This shaft carries a stepper motor's rotor, holds 1.8 N m at rest and gives out less as it turns, at up to 600 rpm, with 75 N across it 20 mm in front of the mounting face and 15 N pushing inward. From that face, the customer's 8 mm h6 end reaches 20.6 mm forward with a flat 0.5 mm deep and 15 mm long; to the rear, 10 mm bearings 8 mm wide start at 2.5 and 65 mm, toothed steel cores with 10.17 mm bores and ring magnets between them fill 12.5 to 63 mm, a loose spacer follows, and the rear cover's floor is at 74 mm. The shaft must not lead the magnets' flux from core to core, the rotor is ground on it to keep a 0.07 mm air gap, and 50,000 are made yearly.

Ordinary steel would short the magnets, so I choose stainless 303, which is not magnetic and turns well from bar.

Everything is placed by one collar, 12.5 mm across, from 10.5 to 12.5 mm: the front bearing stops on one side and the first core on the other. Behind it nothing is wider than the core seat, so cores, spacer and rear bearing go on from the rear. The core seat is knurled and its crests ground to 10.2 mm, 0.03 mm tight in the bores. The journals are 10.002 mm.

Both ends have 60 degree centre holes. Output end, journals and crests are ground between them, and later the rotor too, so all run true together. Grooves 1.1 mm wide let the wheel run out. The one behind the output end, 7.6 mm across, is the weakest section under the side load: 75 × 21.5 / 43.1 = 37 MPa in bending and 21 MPa in torsion, which is low. The shaft ends at 73.5 mm, clear of the cover.

CAD program (FreeCAD, mm):

```python
"""Shaft."""

import math
import FreeCAD as App
import Part
from FreeCAD import Vector

FRONT_L = 10.5
EDGE = 0.3  # lead-in chamfer
SHEET = 0.5
STATOR_SHEETS = 109  # at the nominal thickness: the die gauges the strip and stacks to height
STACK_L = STATOR_SHEETS * SHEET
CORE_SHEETS = 23
CORE_L = CORE_SHEETS * SHEET
MAGNET_T = 2
MID_WASHER_T = 0.5
ROTOR_STACK_L = 2 * CORE_L + MAGNET_T
ROTOR_L = 2 * ROTOR_STACK_L + MID_WASHER_T
ROTOR_AT = FRONT_L + (STACK_L - ROTOR_L) / 2
SPACER_L = 2
BEARING_W = 8
FRONT_BEARING_AT = ROTOR_AT - SPACER_L - BEARING_W
REAR_BEARING_AT = ROTOR_AT + ROTOR_L + SPACER_L
SHAFT_D = 8  # h6
SHAFT_OUT = 20.6
SHAFT_CHAMFER = 0.5
FLAT_DEPTH, FLAT_L = 0.5, 15
JOURNAL_D = 10.002  # j5
CORE_SEAT_D = 10.2  # knurled, then ground to size over the crests
COLLAR_D = 12.5  # the front bearing stops on one face of it, the first core on the other
COLLAR_AT = FRONT_BEARING_AT + BEARING_W
SHOULDER_AT = 1.5
SHAFT_END = REAR_BEARING_AT + BEARING_W + SHAFT_CHAMFER
RELIEF_W, RELIEF_DEPTH = 1.1, 0.2  # run-outs for the grinding wheel
CENTRE_D = 2.5  # 60 degree centre holes


def tan(angle):
    return math.tan(math.radians(angle))


def turned(points):
    """The solid that an outline of (radius, z) sweeps about the axis."""
    outline = Part.makePolygon([Vector(r, 0, z) for r, z in points + points[:1]])
    return Part.Face(outline).revolve(Vector(0, 0, 0), Vector(0, 0, 1), 360)


def shaft_outline():
    """(radius, z) from the output end to the rear end; z = 0 is the flange's face."""
    out, journal, seat, collar = SHAFT_D / 2, JOURNAL_D / 2, CORE_SEAT_D / 2, COLLAR_D / 2
    rear = ROTOR_AT + ROTOR_L + 2 * RELIEF_DEPTH
    return [(out - SHAFT_CHAMFER, -SHAFT_OUT), (out, SHAFT_CHAMFER - SHAFT_OUT),
            (out, SHOULDER_AT - RELIEF_W), (out - RELIEF_DEPTH, SHOULDER_AT - RELIEF_W), (out - RELIEF_DEPTH, SHOULDER_AT),
            (journal - EDGE, SHOULDER_AT), (journal, SHOULDER_AT + SHAFT_CHAMFER),
            (journal, COLLAR_AT - RELIEF_W), (journal - RELIEF_DEPTH, COLLAR_AT - RELIEF_W), (journal - RELIEF_DEPTH, COLLAR_AT),
            (collar, COLLAR_AT), (collar, ROTOR_AT),
            (seat - RELIEF_DEPTH, ROTOR_AT), (seat - RELIEF_DEPTH, ROTOR_AT + RELIEF_W), (seat, ROTOR_AT + RELIEF_W),
            (seat, rear - SHAFT_CHAMFER), (journal - RELIEF_DEPTH, rear), (journal - RELIEF_DEPTH, rear + RELIEF_W), (journal, rear + RELIEF_W),
            (journal, SHAFT_END - SHAFT_CHAMFER), (journal - EDGE, SHAFT_END)]


centre = CENTRE_D / 2 / tan(30)
shaft = turned([(0, centre - SHAFT_OUT), (CENTRE_D / 2, -SHAFT_OUT), *shaft_outline(), (CENTRE_D / 2, SHAFT_END), (0, SHAFT_END - centre)])
flat = Part.makeBox(SHAFT_D, SHAFT_D, FLAT_L, Vector(-SHAFT_D / 2, FLAT_DEPTH - 1.5 * SHAFT_D, -SHAFT_OUT))

result = shaft.cut(flat)
Part.show(result)
```
